- Job: sit under a wall screw's head and let a towel shelf's support be shifted before it is tightened.
- Datum: floor of the round seat in the support, 3.8 mm from the wall.
- Seat: 12.8 mm in diameter, with a 7.2 mm hole through its centre.
- Screw: 4.2 mm shank; pan head 8 mm in diameter and 3.5 mm high.
- The screw may stand 1.5 mm from the seat's centre in any direction.
- A cover limits the top of the head to 5.4 mm above the datum.
- Pull on the screw: 264 N, held for years.
- Bathroom damp.
- Four to a shelf, 80,000 a year.

A plain washer with a close hole would pin the screw near the centre of the seat. A slot frees it along one line, and because the washer is round and can turn in its seat, that line can point any way.

The slot is 7.4 × 4.5 mm, so a 4.2 mm shank moves 1.6 mm to each side of centre. The 8 mm head still bears on 1.75 mm of metal along both sides. The outside is 12 mm, which drops into the 12.8 mm seat and bridges the 7.2 mm hole.

I use stainless steel 304 strip, 1.52 mm thick, for the damp. Washer and head together stand 5.02 mm above the seat's floor, under the limit. At 80,000 a year it is pierced and blanked in one stroke, then tumbled to take off the burr. The web at each end of the slot is 2.3 mm, one and a half thicknesses, for clean piercing.

The part in CadQuery (millimetres):

```python
"""Slotted washer. It turns in its seat, so that the support can shift any way on its screws"""

import cadquery as cq

WASHER_D, WASHER_T = 12, 1.52
SLOT_LENGTH, SLOT_WIDTH = 7.4, 4.5

result = (
    cq.Workplane("XY")
    .circle(WASHER_D / 2)
    .slot2D(SLOT_LENGTH, SLOT_WIDTH)
    .extrude(WASHER_T)
)
```
